- Keeps a ball joint's housing down in its socket, on a trolley that carries a caravan's nose.
- Datum: top face of the housing, on the joint's axis.
- The socket's bore is 47.2 mm, and its rim is 17.5 mm above the datum.
- Four M8 set screws come radially through the socket, 90 degrees apart, at 10.5 mm up. Their dog points are 5.5 mm across and 2 mm long.
- The ball's neck, 25 mm thick, passes through the middle. It turns freely and tilts 15 degrees every way about a point 6.5 mm below the datum. The ball, 35 mm across, has its centre at that point and stands up through the datum, where it is 32.5 mm across.
- Worst load: 15 kN lifting the housing, when the trolley rears against its tilt stop.
- Grease inside, some rain from above.
- 2,000 a year.

Fifteen kilonewtons go through four small points. Over 4 x 5.5 x 2 mm that is 341 MPa, above the yield of common aluminium, so the ring is of C45 steel, quenched and tempered. That is only a mean: the points are round and the groove's flank is flat, so they touch along a line. Steel that yields at 430 MPa bears some 1,300 MPa in such a dent, so 3,750 N on 2 mm of length sinks in until the dent is 1.4 mm wide and 0.1 mm deep. The worst load thus adds about 0.1 mm of play, but the ring still holds. The ring is turned from tube and blackened.

A groove all round, 43 mm across its floor, takes the dog points at any angle, so the ring needs no lining up when it is dropped in. It is 5.8 mm wide, which leaves 0.3 mm of play. Below it stand 7.6 mm of steel, and the lift is pressed through these; the 2.1 mm above carries nothing.

Outside it measures 47 mm, and it is 15.5 mm high, 2 mm below the rim. The bore is a cone from 34 to 40 mm, because the tilting neck sweeps wider toward the top: at 15 degrees it reaches 18.8 mm from the axis there, 1.2 mm short of the ring. At the bottom the ball sets the bore, and has 0.75 mm of room all round.

CAD program (CadQuery, mm):

```python
"""Retaining ring. It lies on the joint's housing, here called the foot, and holds it down: the dog points of the four set screws are tightened into its groove.

The constants in Z are heights above the ground; the ring's own z = 0 is the top face of the housing.
"""

import cadquery as cq

SET_SCREW_Z = 205
FOOT_D, FOOT_Z, FOOT_H = 47, 176.5, 18
RETAINER_Z, RETAINER_H = FOOT_Z + FOOT_H, 15.5
RETAINER_BORES, RETAINER_GROOVE = (34, 40), (43, 5.8)
RETAINER_GROOVE_LOW = SET_SCREW_Z - RETAINER_Z - RETAINER_GROOVE[1] / 2

r, floor, (low, high) = FOOT_D / 2, RETAINER_GROOVE[0] / 2, (bore / 2 for bore in RETAINER_BORES)
start, end = RETAINER_GROOVE_LOW, RETAINER_GROOVE_LOW + RETAINER_GROOVE[1]

result = (
    cq.Workplane("XZ")
    .polyline([
        (low, 0), (r - 0.6, 0), (r, 0.6),
        (r, start), (floor, start), (floor, end), (r, end),
        (r, RETAINER_H - 0.5), (r - 0.5, RETAINER_H), (high, RETAINER_H),
    ])
    .close()
    .revolve(360, (0, 0, 0), (0, 1, 0))
)
```
